We need a pivot for the latch that locks a drone's folding arm. It joins a hand lever to a pair of link plates, and both must keep turning freely after thousands of openings.

From the middle of the joint outward on each side: a 3 mm link plate from 4.2 to 7.2 mm, then the lever's aluminium cheek from 7.6 to 10.9 mm. All holes are 6.1 mm. The cheeks' outer faces have 1° of draft: the lever is 21.85 mm wide at the hole's axis, and 22.02 mm wide 5 mm nearer its open rim. Both outer faces are free for whatever holds the pivot in.

A hand pushes with 50 N, 140 mm from the lever's own pivot. Close to dead centre the linkage multiplies that many times; allow 2.4 kN in the links, shared by the two plates. The joint is outdoors and gets sprayed. Quantity is 120,000 a year, and it must come apart with hand tools.

A plain screw would pinch the lever's cheeks when tightened, or work loose if left slack. So this is a shoulder bolt. The smooth shank is 22.6 mm long, 0.75 mm more than the lever is wide at the hole's axis, and an M5 lock nut tightens against the step at its end.

The shank needs that much. The step is a cone, and a nut whose countersink is 5.75 mm wide, the most that is standard, climbs 0.23 mm up it. That leaves 22.37 mm between head and nut, and the lever is 22.02 mm wide under their rims, so at least 0.3 mm stays free with the nut tight. A shank of 22.2 mm would leave only 21.97 mm, and the nut could pinch the lever.

The shank is 5.94 mm across, which leaves 0.16 mm in the holes. Each link plate brings 1.2 kN, about 3.6 mm inside the cheek that supports it. That bends the shank to 1,200 x 3.6 / 20.6 = 210 MPa, so the threads must stay out of the loaded length and the steel must be strong. I use 23MnB4, hardened to class 10.9 and zinc plated.

At this quantity it is cold headed and thread rolled. A short relief under the step lets the nut run right up to it. The low round head has a hexagon socket.

The part in OpenSCAD (millimetres):

```openscad
// Knee bolt. z = 0 is the underside of the head, half the shank's length from the middle of the joint; the shank points to -z.

$fn = 96;

LEVER_TIP_H = 11;
SHANK_PLAY = 0.06;
RELIEF = 1.5;  // in pitches
PITCH = 0.8;  // M5, ISO 261 coarse

d = 6;
grip = 2 * LEVER_TIP_H + 0.6;
size = 5;
length = 8;

// ISO 7380 head
across = 10.5;
high = 3.3;

r = (d - SHANK_PLAY) / 2;
tip = -grip - length;
relief = RELIEF * PITCH;

module hexagon(flats) {
    circle(r = flats / sqrt(3), $fn = 6);
}

difference() {
    rotate_extrude()
        polygon([
            [0, tip],
            [size / 2, tip],
            // thread relief
            [size / 2, -grip - relief],
            [(size - relief) / 2, -grip - relief],
            [(size - relief) / 2, -grip],
            [size / 2, -grip],
            // shank
            [r, (r - size / 2) / tan(59) - grip],
            [r, 0],
            // head
            [across / 2, 0],
            [across / 2, 0.25 * high],
            [0.28 * across, high],
            [0, high]
        ]);

    // hex socket
    translate([0, 0, 0.35 * high])
        linear_extrude(height = high)
            hexagon(d / 2);
}
```
